- Front half of the round head of a toy astronaut; 100,000 a year.
- Datum: the head's turning axis, and the top face of the torso. The seam with the rear half is the upright plane through the axis.
- The torso holds the head in a 14.2 mm bore, 3.9 mm deep, split between the torso's front and rear shells, so that the neck is laid in before they close. A child turns the head 45° each way. An O-ring, 11.5 × 1.5 mm, 1.7 mm below the top face, keeps it there.
- A 1.5 mm visor sits behind a face opening about 50 mm wide and 45 mm high, whose sill is 13 mm up.
- Round ears, 23.6 mm across with 19.4 mm stems, sit across the seam, 26.5 mm up and 36.1 mm to each side. They are glued to this half only, so that the head can open.
- A 5 mm lamp with a 5.8 mm rim stands on the axis, 4.1 mm up. Its leads go down into the torso.
- The head must open again from behind with a screwdriver.
- Two 2.6 × 8 mm tapping screws join the halves, 27.6 mm to each side and 9.8 mm up.
- A child leans on the crown with 50 N.

The face is what the buyer looks at, so no screw may show there. I mould this half in ABS, 1.8 mm thick, parted on the seam and gated under the neck.

The face opening widens outward, so the mould's cavity forms its bevel without a slide. Two 5.2 mm screw posts run back from the chin's corners and end 1.5 mm past the seam, to take screws from behind. A 1.2 mm lip locates the rear half. The head opens only off the toy, for the torso's bore clasps both halves of the neck: first the torso's front shell and the gear case come out, the head is lifted forward, and the O-ring is rolled off. Then the two screws free the rear half.

Half of the neck is part of the shell. Its 14 mm journal turns in the torso's 14.2 mm bore, and a groove with an 11.7 mm root squeezes the 1.5 mm ring into 1.25 mm. A 17 mm flange below keeps the head in. A 17 mm shoulder above carries the child's push: 50 N on the 69 mm² ring outside the bore is 0.7 MPa. The neck is hollow, 8 mm, for the lamp's leads, and a step in its top clamps the lamp's rim between the halves.

The part in CadQuery (millimetres):

```python
"""Helmet front. Heights (z) run from the floor under the toy, so the torso's top face is at z = 240. The head turns about z, and the face looks toward -y."""

import math
import cadquery as cq

WALL = 1.8
DRAFT, PIN_DRAFT = 1, 0.6
LAP, LAP_PLAY = 1.2, 0.1  # the lip of a seam and its play
PLAY = 0.2  # on the diameter of a moulded pivot
PILOT = 2.1
POST_D = 5.2
CHIN_Z, HEIGHT = 244.6, 300
HELMET = [(33, CHIN_Z), (35, 250.5), (35.9, 257), (35.6, 265), (34.3, 274), (31.8, 282), (27.7, 289.4), (21.2, 295.4), (11.5, 298.7), (0, HEIGHT)]  # radius, height
WINDOW_EYE = (0, 16, 270)  # the bevel of the face opening runs toward this point
WINDOW = [(0, 253.2), (24.3, 253.6), (25.4, 270), (25.3, 288.2), (0, 298.3)]  # x, z of sill, sill corner, cheek, brow corner, brow
EAR_Z = 266.5
EAR_D = 23.6
EAR_SEAT = 36.1
EAR_STEM = 19.4
HELMET_SCREWS, HELMET_MEET = [(-27.6, 249.8), (27.6, 249.8)], 1.5  # x, z, and the y where each post meets its well, the seat of the screw's head in the rear half
NECK_D = 17
NECK_JOURNAL = 14
NECK_BORE = 8
NECK_SEAT = 236
NECK_FLANGE = 1.5
NECK_RING, NECK_RING_Z = (11.5, 1.5), 238.3  # O-ring that keeps the head where it is turned
LAMP_Z = 244.1
TOP_Z = 240

REAR = cq.Workplane("XY").box(800, 400, 800, centered=(True, False, True))  # all that lies behind the seam


def peg(d, root, tip, uv, draft=PIN_DRAFT, lead=0):
    """A round peg or core pin along y, d at its tip and thicker toward its root, with a lead-in chamfer."""
    way = math.copysign(1, tip - root)
    foot = d / 2 + abs(tip - root) * math.tan(math.radians(draft))
    end = [(d / 2, tip - way * lead), (d / 2 - lead, tip)] if lead else [(d / 2, tip)]
    return (
        cq.Workplane("XY", origin=(uv[0], 0, uv[1]))
        .polyline([(0, root), (foot, root), *end, (0, tip)])
        .close()
        .revolve(360, (0, 0, 0), (0, 1, 0))
    )


def bore(d, z0, z1):
    """A round hole about z."""
    return cq.Workplane("XY", origin=(0, 0, z0)).circle(d / 2).extrude(z1 - z0)


def ear_bore(d):
    """A round hole through both ears."""
    return cq.Workplane("YZ", origin=(-45, 0, EAR_Z)).circle(d / 2).extrude(90)


def inward(points, inset):
    """Points of a rising profile (radius, height), moved square to it toward the axis."""
    moved = []
    for k, (r, z) in enumerate(points):
        (r0, z0), (r1, z1) = points[max(k - 1, 0)], points[min(k + 1, len(points) - 1)]
        length = math.hypot(r1 - r0, z1 - z0)
        moved.append((r - inset * (z1 - z0) / length, z + inset * (r1 - r0) / length) if r else (0, z - inset))
    return moved


def rib(u0, u1, v0, v1, root, tip):
    """A rib along y, of the given section at its tip."""
    grow = (tip - root) * math.tan(math.radians(PIN_DRAFT))
    return (
        cq.Workplane("ZX", origin=((u0 + u1) / 2, root, (v0 + v1) / 2))
        .rect(v1 - v0 + 2 * grow, u1 - u0 + 2 * grow)
        .extrude(tip - root, taper=PIN_DRAFT)
    )


def pilot(floor, meet, uv):
    """The cored hole in a post, with a lead-in."""
    narrow = PILOT - 2 * (meet - floor) * math.tan(math.radians(PIN_DRAFT))
    return peg(narrow, meet, floor, uv).union(peg(PILOT - 0.1, meet + 0.1, meet - 0.4, uv, draft=40))


def helmet_ball(inset=0):
    profile, base = inward(HELMET, inset), CHIN_Z - 2
    start = (profile[0][0] - 0.42 * (profile[0][1] - base), base)
    lean = math.radians(DRAFT)
    # the chin rises toward the front for draft
    chin = cq.Plane((0, 0, CHIN_Z + inset), (1, 0, 0), (0, math.sin(lean), math.cos(lean)))
    return (
        cq.Workplane("YZ")
        .spline([start, *profile[1:]], tangents=[(0.9 * 0.47, 0.9), (-1, 0)], scale=False)
        .lineTo(0, base)
        .close()
        .revolve(360, (0, 0, 0), (0, 1, 0))
        .cut(cq.Workplane(chin).rect(100, 100).extrude(-10))
        .faces("%PLANE")
        .edges()
        .fillet(max(2 - inset, 0.5))
    )


def helmet_body(inset=0):
    return helmet_ball(inset).cut(REAR)


def seam_plug(inset, length):
    """The body's face in the plane of its seam, drawn out to the rear."""
    face = helmet_body(inset).faces(">Y").val()
    return cq.Workplane(obj=cq.Solid.extrudeLinear(face, cq.Vector(0, length, 0)))


def window_cone():
    """What the face opening takes out of the helmet."""
    reach = 60
    ex, ey, ez = WINDOW_EYE

    def radius(z):
        return next(r0 + (r1 - r0) * (z - z0) / (z1 - z0) for (r0, z0), (r1, z1) in zip(HELMET, HELMET[1:]) if z <= z1)

    def project(x, z):
        depth = ey + math.sqrt(radius(z) ** 2 - x * x)
        return (x - ex) * reach / depth, (z - ez) * reach / depth

    def flip(p):
        return -p[0], p[1]

    sill, low, cheek, high, brow = [project(x, z) for x, z in WINDOW]
    frame = (
        cq.Sketch()
        .arc(flip(low), sill, low)
        .arc(low, cheek, high)
        .arc(high, brow, flip(high))
        .arc(flip(high), flip(cheek), flip(low))
        .assemble()
        .vertices(">Y")
        .fillet(13)
        .reset()
        .vertices("<Y")
        .fillet(3)
        .reset()
        .wires()
        .val()
    )
    sections = [
        frame.scale(k).moved(cq.Location(cq.Plane((ex, ey - reach * k, ez), (1, 0, 0), (0, -1, 0))))
        for k in (0.3, 1)
    ]
    return cq.Workplane(obj=cq.Solid.makeLoft(sections, True))


def neck():
    """Half of the hollow neck: flange, journal with its O-ring groove, the part that shows, and the seat of the lamp."""
    outer, journal, hole, groove, low = NECK_D / 2, NECK_JOURNAL / 2, NECK_BORE / 2, NECK_RING[0] / 2 + 0.1, NECK_SEAT - 0.2
    return (
        cq.Workplane("XZ")
        .polyline([
            (hole, low - NECK_FLANGE), (outer, low - NECK_FLANGE + 0.13), (outer, low - 0.05), (journal, low),
            (journal, NECK_RING_Z - 1), (groove, NECK_RING_Z - 0.95), (groove, NECK_RING_Z + 0.95),
            (journal, NECK_RING_Z + 1), (journal, TOP_Z), (outer, TOP_Z), (outer, CHIN_Z + 0.7), (1.9, CHIN_Z + 0.7),
            (1.9, LAMP_Z - 1.1), (outer - WALL, LAMP_Z - 1.25), (outer - WALL, TOP_Z + 1.4), (hole, TOP_Z + 0.6),
        ])
        .close()
        .revolve(360, (0, 0, 0), (0, 1, 0))
        .cut(REAR)
    )


# hollow half with the lip of the seam
lip = seam_plug(WALL / 2 + LAP_PLAY, LAP).cut(seam_plug(WALL, 2 * LAP))
helmet = helmet_body().cut(helmet_body(WALL)).union(lip)

# neck
helmet = helmet.cut(bore(NECK_D + PLAY, CHIN_Z - 2, CHIN_Z + 4).intersect(REAR)).union(neck())

# seats of the ears
helmet = helmet.cut(ear_bore(EAR_D + PLAY).intersect(REAR))
seat_block = (
    cq.Workplane("XZ", origin=(0, 0, (CHIN_Z + HEIGHT) / 2))
    .rect(2 * EAR_SEAT, HEIGHT - CHIN_Z)
    .extrude(EAR_D, taper=DRAFT)
)
inside = helmet_ball(WALL - 0.1)
for way in (1, -1):
    seat = (
        cq.Workplane("YZ", origin=(way * (EAR_SEAT - 5), 0, EAR_Z))
        .circle((EAR_D - 0.3) / 2)
        .extrude(way * 6)
        .intersect(seat_block)
        .cut(inside)
    )
    helmet = helmet.union(seat)
helmet = helmet.cut(ear_bore(EAR_STEM + 0.1))

# the lamp is held by its rim
helmet = helmet.cut(bore(5.1, LAMP_Z, CHIN_Z + 4)).cut(bore(5.9, LAMP_Z, LAMP_Z + 1.05))

# face opening
helmet = helmet.cut(window_cone())

# screw posts
post_room = helmet_ball(WALL / 2)
for x, z in HELMET_SCREWS:
    post = peg(POST_D, -26, HELMET_MEET, (x, z), lead=0.3).union(rib(x - 1.2, x + 1.2, z - 5, z, -26, -1))
    helmet = helmet.union(post.intersect(post_room)).cut(pilot(-16.5, HELMET_MEET, (x, z)))

result = helmet
```
